An air hose hangs from the window in a costume's belly shell, and two a year of the collar that holds it there are needed. The window is 5 mm acrylic, with a 10 mm air hole as the datum. No part may reach the lamp, whose lower edge is 51 mm above the hole, or the window's frame, 47 mm below it. The hose comes on a turned barb with a 12 mm spigot, 8 mm long, under a 19 mm collar. Allow a 20 N snag on the hose, 36 mm out from the collar. The costume is yellow.

Acrylic cracks if a hose levers on a small spot, so the hose's pull is spread over a disc 76 mm across. It is 8 mm thick, the length of the barb's spigot, which is glued into a 12.3 mm hole. The air passes straight on through the window.

Four lugs on the diagonals take M4 screws on an 88 mm circle. A snag of 20 N × 44 mm is only 0.9 Nm, and screws 62 mm apart hold it with about 14 N. The lugs are 4 mm thick, half the disc, and their screw heads clear its edge by 2 mm. Turned to 45°, they reach only 38 mm up and down, clear of lamp and frame.

Two a year don't justify a mould. PA12 printed from powder and painted yellow suits the light load. The disc's front edge is rounded by 3 mm.

The model, in FreeCAD:

```python
"""Hose flange."""

import math
import FreeCAD as App
import Part
from FreeCAD import Vector

CLEAR = {3: 3.4, 4: 4.5, 5: 5.5, 6: 6.6, 8: 9, 10: 11, 12: 13}
BARB_D = 12
HOSE_FLANGE_D = 76
HOSE_FLANGE_T = 8
HOSE_FLANGE_CIRCLE = 88
HOSE_FLANGE_LUG = 14


def polar(r, angle):
    return r * math.cos(math.radians(angle)), r * math.sin(math.radians(angle))


HOSE_FLANGE_ROW = [polar(HOSE_FLANGE_CIRCLE / 2, 45 + k * 90) for k in range(4)]


def slot(length, width, height):
    """Slot along x, centred on the origin, with length between its end centres."""
    x, r = length / 2, width / 2
    edges = [
        Part.LineSegment(Vector(-x, -r, 0), Vector(x, -r, 0)).toShape(),
        Part.Arc(Vector(x, -r, 0), Vector(x + r, 0, 0), Vector(x, r, 0)).toShape(),
        Part.LineSegment(Vector(x, r, 0), Vector(-x, r, 0)).toShape(),
        Part.Arc(Vector(-x, r, 0), Vector(-x - r, 0, 0), Vector(-x, -r, 0)).toShape(),
    ]
    return Part.Face(Part.Wire(edges)).extrude(Vector(0, 0, height))


body = Part.makeCylinder(HOSE_FLANGE_D / 2, HOSE_FLANGE_T)
rim = [e for e in body.Edges if abs(e.CenterOfMass.z - HOSE_FLANGE_T) < 1e-3]
body = body.makeFillet(3, rim)

lugs = slot(HOSE_FLANGE_CIRCLE, HOSE_FLANGE_LUG, HOSE_FLANGE_T / 2)
for turn in (45, 135):
    body = body.fuse(lugs.rotated(Vector(0, 0, 0), Vector(0, 0, 1), turn))
body = body.removeSplitter()

holes = [Part.makeCylinder(BARB_D / 2 + 0.15, HOSE_FLANGE_T + 2, Vector(0, 0, -1))]
for x, y in HOSE_FLANGE_ROW:
    holes.append(Part.makeCylinder(CLEAR[4] / 2, HOSE_FLANGE_T + 2, Vector(x, y, -1)))

result = body.cut(holes)
Part.show(result)
```
